Two folding handles turn on one 3 mm rod across the middle of a jig, and a block at each end holds the rod. Design that block; both ends use the same one.

Datum: the plate it stands on, and the jig's axis. The block is TIG-welded to the plate, with the joint left open at one side to pump. The rod's axis is 7 above the plate. The rod is 53 long, centred on the jig, and slides in from outside. The handles and their washers fill the space up to 20.7 from the axis. Stand-offs 16 across come down beside the block, the nearest centred 29.4 out and 17 to the side of the rod. The rod must be locked against sliding and turning, yet come out for service.

Worst load is a knock on a handle, which levers the rod upward with up to 500 N at one block. Clean vacuum, no trapped air. We need 40 a year.

At 40 a year I mill it from 304 bar: parallel faces for the vice, two drilled holes and two chamfers.

The block is 7.5 thick along the rod, so it runs from 20.7 to 28.2 out. The rod ends at 26.5 and gets 5.8 of bearing. Its hole is 3.2, with a countersunk mouth on the outer face where the rod enters.

A tapped M3 hole comes down from the top into the rod hole. A set screw there locks the rod and backs out for service, and the hole stays open to pump.

Width is 10.5 and height 13.5. Beside the rod hole 7.3 × 7.5 = 55 mm² remains, so 500 N makes about 9 MPa. The weld at the foot is a 2 mm fillet along the outer face and both sides; the inner face stays free of it for the handles, and open to pump. With the pull at the inner edge, the weld's throat sees about 80 MPa, against a yield near 200. The height gives the set screw 5 mm of depth above the rod. The stand-off clears the block by almost 4 mm, and the weld by almost 2. The top edges have 2 mm chamfers.

The model, in FreeCAD:

```python
"""Pivot block. Z = 0 is the plate; the origin is midway through the block, 24.45 out from the jig's axis, and +Y points outward."""

import FreeCAD as App
import Part
from FreeCAD import Vector

M3 = 3
M3_MOUTH = 3.8  # chamfer at the mouth of an M3 hole
ROD_UP = 7
ROD_HOLE = 3.2
BLOCK_W, BLOCK_T, BLOCK_H, BLOCK_CHAMFER = 10.5, 7.5, 13.5, 2


def countersunk_hole(radius, depth, mouth, direction):
    """A hole from the middle of its mouth, with a 90 degree countersink."""
    hole = Part.makeCylinder(radius, depth, mouth, direction)
    sink = Part.makeCone(M3_MOUTH / 2, 0, M3_MOUTH / 2, mouth, direction)
    return hole.fuse(sink)


block = Part.makeBox(BLOCK_W, BLOCK_T, BLOCK_H, Vector(-BLOCK_W / 2, -BLOCK_T / 2, 0))
top_sides = [
    e
    for e in block.Edges
    if abs(e.CenterOfMass.z - BLOCK_H) < 1e-6 and abs(abs(e.CenterOfMass.x) - BLOCK_W / 2) < 1e-6
]
block = block.makeChamfer(BLOCK_CHAMFER, top_sides)

rod_hole = countersunk_hole(ROD_HOLE / 2, BLOCK_T, Vector(0, BLOCK_T / 2, ROD_UP), Vector(0, -1, 0))
screw_hole = countersunk_hole(M3 / 2, BLOCK_H - ROD_UP, Vector(0, 0, BLOCK_H), Vector(0, 0, -1))
block = block.cut(rod_hole).cut(screw_hole).removeSplitter()

result = block
Part.show(result)
```
